A lamp arm rises from the moving bridge of a cutting machine, behind it, and reaches forward over the cutting heads. It is a closed, hollow arm, 60 mm wide, that hides the lamp's lead. Design its side wall; each arm has two, joined by 3 mm strips that follow your edges.

The datum is the bridge's underside, with y to the rear. The arm stands on a steel base plate whose top is at 12.7 mm and which spans y = 620 to 840. The 110 g lamp hangs under the tip at y = -238, some 1,600 mm up.

A carriage with its hoses passes below. It needs y = -480 to 300 free up to 1,400 mm, and y = 300 to 510 free up to 1,000. Someone may pull sideways at the arm with 100 N. Spray reaches it. 50 a year.

The carriage's room calls for an arm that goes up behind it and then curves over. The wall is one piece of 3.04 mm mild steel, laser-cut, so the curve costs no more than a straight edge. It is welded to strips and base and painted.

The arm is 180 mm deep throughout. Its foot stands from y = 640 to 820, which leaves 20 mm of base plate at either end. The top edge is at 1,796 mm and the lower one at 1,616, and the tip ends at y = -268, 30 mm beyond the lamp.

Both curves share one centre, with radii of 965 and 785 mm. The carriage's nearest corner lies 722 mm from that centre, so 63 mm stays free. Such wide radii also let the strips be rolled.

A sideways pull of 100 N, 1,783 mm above the base, bends the closed 60 × 180 mm section with about 6 MPa. Each wall weighs 10 kg.

The part in FreeCAD (millimetres):

```python
"""Arm side."""

import math

import FreeCAD as App
import Part
from FreeCAD import Vector

T3 = 3.04
T13 = 12.7
ARM_DEPTH = 180
ARM_REAR = 820
ARM_TOP = 1796
ARM_TIP = -268
ARM_R = 965

# Both bends share one centre
CENTRE_Y = ARM_REAR - ARM_R
CENTRE_Z = ARM_TOP - ARM_R


def bend(radius):
    """The start, middle and end of a quarter bend, from the rear to the top."""
    d = radius * math.sqrt(0.5)
    return (
        Vector(0, CENTRE_Y + radius, CENTRE_Z),
        Vector(0, CENTRE_Y + d, CENTRE_Z + d),
        Vector(0, CENTRE_Y, CENTRE_Z + radius),
    )


outer_start, outer_mid, outer_end = bend(ARM_R)
inner_start, inner_mid, inner_end = bend(ARM_R - ARM_DEPTH)

outer_foot = Vector(0, ARM_REAR, T13)
outer_tip = Vector(0, ARM_TIP, ARM_TOP)
inner_tip = Vector(0, ARM_TIP, ARM_TOP - ARM_DEPTH)
inner_foot = Vector(0, ARM_REAR - ARM_DEPTH, T13)

profile = Part.Wire([
    Part.LineSegment(outer_foot, outer_start).toShape(),
    Part.Arc(outer_start, outer_mid, outer_end).toShape(),
    Part.LineSegment(outer_end, outer_tip).toShape(),
    Part.LineSegment(outer_tip, inner_tip).toShape(),
    Part.LineSegment(inner_tip, inner_end).toShape(),
    Part.Arc(inner_end, inner_mid, inner_start).toShape(),
    Part.LineSegment(inner_start, inner_foot).toShape(),
    Part.LineSegment(inner_foot, outer_foot).toShape(),
])
side = Part.Face(profile).extrude(Vector(T3, 0, 0))

result = side
Part.show(result)
```
